Grass has to enter a rotary mower's deck at one end and leave at the other, while stones struck by blades running at 95 m/s must stay inside; a guard closes each end, 600 a year in all. It hangs outside a steel lip 554 mm wide and 40 deep, held by eleven M6 bolts at 50 mm pitch, 20 below the deck's top, under a steel strip 25 high that is centred on the bolts. The blades' cutting edges run 130 below the deck's top and the side skirts end at 143. The blades cut a circle of 550; the skirts' inner faces stand 566 apart, and their ends stop 9 short of the lip's outer face. The guard drags through wet stubble, meets stumps and stands in sun and petrol-engine heat.

Anything stiff would flatten the grass or break on a stump, so this is a sheet of rubber. EPDM stands sun, water and warmth. I take it 4 mm thick; whether that stops the worst stone has to be shown by a thrown-object test.

The sheet is 550 mm wide, 2 mm short of the lip at each end. It is 128 high: 12.5 above the bolts, level with the clamping strip, and 115.5 below them. Its lower edge then hangs 135.5 below the deck's top, which is 5.5 below the cutting edges and 7.5 above the skirts' lower edge, so the skirts touch the ground first.

The sheet can't close the deck's corners alone. It ends 275 from the middle, as far out as the blades' tips, and the skirts' inner faces stand at 283, so a stone thrown along a skirt could leave through a slot 8 mm wide. A wider sheet would hang loose past the lip's end and still leave 9 mm open between itself and the skirt's end. So I ask the deck's designer for a steel angle 20 x 20 x 3, 130 long, in each corner, welded upright inside the skirt's end, from 6 to 136 below the deck's top, with its other leg against the back of the lip. That leg reaches 12 mm behind the sheet's end and stays 7 clear of the last bolt's nut, so the sheet keeps its width. The mower mustn't run until its deck has all four.

It stays in one piece, since slits would let stones through. The holes are 6.6 mm, and the corners have a 3 mm radius. A steel-rule die cuts outline and holes in one stroke and costs little at this number.

The model, in OpenSCAD:

```openscad
// Flap. The origin is the middle bolt hole, 20 below the deck's top, on the face against the lip; y points up and z outward.

$fn = 96;

FLAP_T = 4;
FLAP_W = 550;
FLAP_H = 128;
STRIP_H = 25;
FLAP_BOLTS = 11;
FLAP_PITCH = 50;
FLAP_R = 3;
CLEAR_6 = 6.6;  // clearance hole

module rounded_rectangle(width, height, r) {
    offset(r) square([width - 2 * r, height - 2 * r], center = true);
}

linear_extrude(FLAP_T)
    difference() {
        translate([0, (STRIP_H - FLAP_H) / 2])
            rounded_rectangle(FLAP_W, FLAP_H, FLAP_R);
        for (i = [0 : FLAP_BOLTS - 1])
            translate([(i - (FLAP_BOLTS - 1) / 2) * FLAP_PITCH, 0])
                circle(d = CLEAR_6);
    }
```
